In a worn lifting aid, a rope pulls a sliding cap down onto a strong spring, and this part joins the rope to the cap. It moves in the cap's 16 mm bore, which is 26.5 mm deep from its flat floor to its open top. The rope's M5 stud, threaded for 25 mm, comes up through a 5.5 mm hole in that floor. A light spring, 12 mm outside, of 0.9 mm wire and 36 mm long when free, stands on the floor and pushes the part up. That spring must never be squeezed below 13 mm; from there the part itself passes up to 875 N to the floor. The stud is locked with a thin M5 nut, 2.5 mm high, while the part is held with a spanner. The tube around it all is greased but may get damp. We need 200 a year.

The part must guide a light spring, then act as a solid stop. A 9 mm body goes inside the light spring, with 0.6 mm clearance a side, and is 13 mm long. Its end therefore meets the floor just as the spring reaches its limit. After the edge chamfer, the landing ring is 8.2 mm outside and 5.5 inside, 29 mm²: 875/29 ≈ 30 MPa, easy for aluminium 6061.

A 4 mm flange above the body carries the spring. It is turned to 14.8 mm, which leaves 0.6 mm a side in the bore, and milled to a hexagon 13 mm across flats for the spanner. The 12 mm spring still sits fully under the flats.

M5 runs through all 17 mm, so thread stress is low, about 875/(π × 4.5 × 17) = 4 MPa. The body is turned, drilled and tapped in one chucking, then the part is faced to length and anodised against damp.

CAD program (CadQuery, mm):

```python
"""Cable nut."""

from math import cos, radians
import cadquery as cq

TAKE_UP_SET = 13
NUT_D, NUT_FLATS, NUT_FLANGE, NUT_BODY_D = 14.8, 13, 4, 9
ease = 0.4

# What is milled off the round flange to leave a hexagon
waste = (
    cq.Workplane("XY")
    .circle(NUT_D / 2 + 1)
    .polygon(6, NUT_FLATS / cos(radians(30)))
    .extrude(NUT_FLANGE)
)

nut = (
    cq.Workplane("XZ")
    .polyline([
        (0, -TAKE_UP_SET),
        (NUT_BODY_D / 2 - ease, -TAKE_UP_SET),
        (NUT_BODY_D / 2, -TAKE_UP_SET + ease),
        (NUT_BODY_D / 2, 0),
        (NUT_D / 2, 0),
        (NUT_D / 2, NUT_FLANGE - ease),
        (NUT_D / 2 - ease, NUT_FLANGE),
        (0, NUT_FLANGE),
    ])
    .close()
    .revolve(360, (0, 0, 0), (0, 1, 0))
    .cut(waste)
    .faces(">Z")
    .workplane(origin=(0, 0, 0))
    .hole(5)  # M5 for the rope's stud
)

result = nut
```
